Between a motor spindle and a three-jaw chuck, 80 mm across, this adapter must centre the chuck and carry it. Distances count forward from the spindle's 27 mm shoulder. Ahead of it stands a stub, 19.98 mm in diameter and 8.5 long, with an M8 thread in its end and a flat 9 mm from the axis that starts at 1.5. A fixed cover lies 1 mm behind the shoulder.

The chuck's back has a 55 mm recess, 3.5 deep, and three M6 threads, 12 deep, on a 66 mm circle. Its 16 mm through-bore lets a key in from the front. A 3 kg part centred 130 mm ahead of the shoulder and the 1.9 kg chuck bend the joint with 4.5 N·m, and the motor turns it with up to 1.9 N·m. The yearly number is 200.

The chuck must come off from the front, so an M8 through its bore draws the adapter against the spindle's shoulder. The rear bore is 20 mm and 9 deep, half a millimetre more than the stub, so the shoulder seats first. The 4 mm web left in front carries the screw head: at 8 kN the shear is 8,000 / (π × 13 × 4) = 49 MPa. That clamping keeps the shoulder's contact ring, 21 to 26 mm across between the chamfers, closed up to 8,000 × (26² + 21²) / (8 × 26) = 43,000 N·mm, or 43 N·m, far above the 4.5 N·m of bending.

Its friction there gives 8,000 × 0.15 × 0.0117 = 14 N·m against the motor's 1.9. A radial M6 set screw on the flat keeps the joint from turning if the M8 slackens.

A 54.97 mm pilot, 3 high, centres the chuck without touching the bottom of its recess. The three M6 screws enter from behind, and their heads sink 6.3 mm into the 10 mm disc, because the fixed cover is only 1 mm away. I turn bores and pilot from C45, so that they run true together, then drill it and plate it with zinc.

CAD program (build123d, mm):

```python
"""Chuck flange."""

import math
from build123d import *

X = Vector(1, 0, 0)
Z = Vector(0, 0, 1)


def polar(r, angle):
    return r * math.cos(math.radians(angle)), r * math.sin(math.radians(angle))


CLEARANCE = {2: 2.4, 3: 3.4, 4: 4.5, 5: 5.5, 6: 6.6, 8: 9}
COUNTERBORE = {3: 6.5, 4: 8, 5: 10, 6: 11, 8: 15}
LEAD_IN = 0.5
SPINDLE_D = 20
FLANGE_T = 10
FLANGE_PILOT = 3
CHUCK_D = 80
CHUCK_RECESS = 55
FLANGE_BORE_L = 9
CHUCK_BOLTS = [polar(33, 90 + 120 * k) for k in range(3)]


def rods(feet, way, d, length, mode=Mode.ADD):
    with Locations(*[Plane(foot, z_dir=way) for foot in feet]):
        Cylinder(d / 2, length, align=(Align.CENTER, Align.CENTER, Align.MIN), mode=mode)


def holes(mouths, way, d, depth):
    rods(mouths, way, d, depth, Mode.SUBTRACT)


def counterbored(mouths, way, d, sink, depth):
    holes(mouths, way, CLEARANCE[d], depth)
    holes(mouths, way, COUNTERBORE[d], sink)


def at_z(z, spots):
    return [(a, b, z) for a, b in spots]


def outline(points, radii=()):
    """A polygon; radii are (corner, radius)."""
    with BuildSketch() as sketch:
        with BuildLine():
            Polyline(*points, close=True)
        make_face()
        for corner, radius in radii:
            fillet(sketch.vertices().sort_by_distance((*corner, 0))[0], radius)
    return sketch.sketch


def shaft(z, *steps, edge=LEAD_IN):
    """An outer profile as (diameter, z) from steps of (diameter, length); ends and shoulders are chamfered."""
    points, sizes = [], [0, *[d for d, _ in steps], 0]
    for before, (d, length), after in zip(sizes, steps, sizes[2:]):
        points += [(d - 2 * edge, z), (d, z + edge)] if d - before >= 2 else [(d, z)]
        z += length
        points += [(d, z - edge), (d - 2 * edge, z)] if d - after >= 2 else [(d, z)]
    return points


def bore(z, *steps, edge=LEAD_IN):
    """An inner profile from steps of (diameter, length), with a lead-in at both mouths."""
    points = []
    for d, length in steps:
        points += [(d, z), (d, z + length)]
        z += length
    (d0, z0), (d1, z1) = points[0], points[-1]
    return [(d0 + 2 * edge, z0), (d0, z0 + edge), *points[1:-1], (d1, z1 - edge), (d1 + 2 * edge, z1)]


def turned(outer, inner=None, plane=Plane.XY, mode=Mode.ADD):
    """Revolves profiles of (diameter, z) about the plane's normal."""
    inner = inner or [(0, outer[0][1]), (0, outer[-1][1])]
    points = [(d / 2, z) for d, z in (*outer, *inner[::-1])]
    section = outline([p for p, q in zip(points, points[1:] + points[:1]) if p != q])
    revolve(plane.location * (Plane.XZ * section), Axis(plane.origin, plane.z_dir), mode=mode)


FLANGE_PROFILE = shaft(0, (CHUCK_D, FLANGE_T), (CHUCK_RECESS - 0.03, FLANGE_PILOT)), bore(0, (SPINDLE_D, FLANGE_BORE_L), (CLEARANCE[8], FLANGE_T + FLANGE_PILOT - FLANGE_BORE_L))

with BuildPart() as part:
    turned(*FLANGE_PROFILE)
    counterbored(at_z(0, CHUCK_BOLTS), Z, 6, 6.3, FLANGE_T)
    holes([(CHUCK_D / 2, 0, FLANGE_T / 2)], -X, 6, CHUCK_D / 2)

result = part.part
```
